At the tail of a cargo drone a 140 mm video antenna, weighing 10 g, must lean back by 30° and stay there. Its SMA bulkhead has a 6.35 mm threaded barrel and an 8 mm nut, and the antenna's tip ends up about 160 mm above its mounting face.

The support hangs from the underside of the top deck by two M2.5 screws, 13 mm apart; take the midpoint between them as datum. The deck ends 10 mm behind it. Power sockets on either side leave a gap 20 mm wide. The coaxial lead arrives from below. Besides vibration, expect a careless hand to push the tip with 5 N. The aircraft works in dry outdoor air, and 2,000 a year are needed.

A 30° lean between two flat faces is one bend, so I laser-cut a strip of 5052-H32 aluminium and fold it. This alloy bends at a 2 mm inside radius without cracking, and no special tool is needed.

The strip is 19.6 mm wide, which leaves 0.2 mm to each socket. The foot lies flat under the deck with two 2.9 mm holes. The tab slopes down toward the tail, so a bulkhead square to it leans back by 30°. Its 6.5 mm hole lies about 14 mm behind the screws, where the barrel rises clear of the deck's edge.

Thickness follows from the push at the tip: 5 N x 160 mm is 0.8 N m. The weakest line is across the barrel's hole, where 13.1 mm of width remains. At 2 mm thick the stress there is 0.8 N m / 8.7 mm³ = 92 MPa, just under half of the alloy's yield. The outer corners are rounded to 2 mm for the sake of hands and leads, and the part is anodised black.

CAD program (FreeCAD, mm):

```python
"""Antenna bracket."""

import math
import FreeCAD as App
import Part
from FreeCAD import Vector

M25_HOLE = 2.9
SOCKET_X = 20.5
SOCKET_Y = 106
SOCKET_SCREWS = 28
BRACKET_T, BRACKET_W, BRACKET_FOOT, BRACKET_TAB, BRACKET_R, BRACKET_CORNER = 2, 19.6, 11, 16, 2, 2
BRACKET_Y = 112.3
SMA_AT = 9
SMA_HOLE = 6.5
ANTENNA_LEAN = 30
SOCKET_HOLES = [(s * SOCKET_X + e * SOCKET_SCREWS / 2, SOCKET_Y) for s in (1, -1) for e in (-1, 1)]
BRACKET_HOLES = [(x, y - BRACKET_Y) for x, y in SOCKET_HOLES if abs(x) < SOCKET_X]


def make_antenna_bracket():
    """The planes of its upper faces meet at the origin, 6.3 mm behind the midpoint between the screws; y points to the tail and z up."""
    outer = BRACKET_R + BRACKET_T
    half_lean = math.radians(ANTENNA_LEAN / 2)
    setback = outer * math.tan(half_lean)
    foot = App.Placement()
    tab = App.Placement(Vector(0, 0, 0), App.Rotation(Vector(1, 0, 0), -ANTENNA_LEAN))

    def point(plane, y, z):
        return plane.multVec(Vector(-BRACKET_W / 2, y, z))

    def bend_middle(r):
        return Vector(-BRACKET_W / 2, -setback + r * math.sin(half_lean), -outer + r * math.cos(half_lean))

    foot_top = point(foot, -BRACKET_FOOT, 0)
    foot_bottom = point(foot, -BRACKET_FOOT, -BRACKET_T)
    tab_top = point(tab, BRACKET_TAB, 0)
    tab_bottom = point(tab, BRACKET_TAB, -BRACKET_T)
    bend_top = point(foot, -setback, 0), point(tab, setback, 0)
    bend_bottom = point(foot, -setback, -BRACKET_T), point(tab, setback, -BRACKET_T)

    profile = Part.Wire([
        Part.LineSegment(foot_top, bend_top[0]).toShape(),
        Part.Arc(bend_top[0], bend_middle(outer), bend_top[1]).toShape(),
        Part.LineSegment(bend_top[1], tab_top).toShape(),
        Part.LineSegment(tab_top, tab_bottom).toShape(),
        Part.LineSegment(tab_bottom, bend_bottom[1]).toShape(),
        Part.Arc(bend_bottom[1], bend_middle(BRACKET_R), bend_bottom[0]).toShape(),
        Part.LineSegment(bend_bottom[0], foot_bottom).toShape(),
        Part.LineSegment(foot_bottom, foot_top).toShape(),
    ])
    bracket = Part.Face(profile).extrude(Vector(BRACKET_W, 0, 0))

    corners = [e for e in bracket.Edges if abs(e.Length - BRACKET_T) < 0.01]
    bracket = bracket.makeFillet(BRACKET_CORNER, corners)

    holes = [Part.makeCylinder(M25_HOLE / 2, BRACKET_T, Vector(x, y, -BRACKET_T)) for x, y in BRACKET_HOLES]
    sma_hole = Part.makeCylinder(SMA_HOLE / 2, BRACKET_T, Vector(0, SMA_AT, -BRACKET_T))
    holes.append(sma_hole.transformed(tab.toMatrix()))
    return bracket.cut(holes)


result = make_antenna_bracket()
Part.show(result)
```
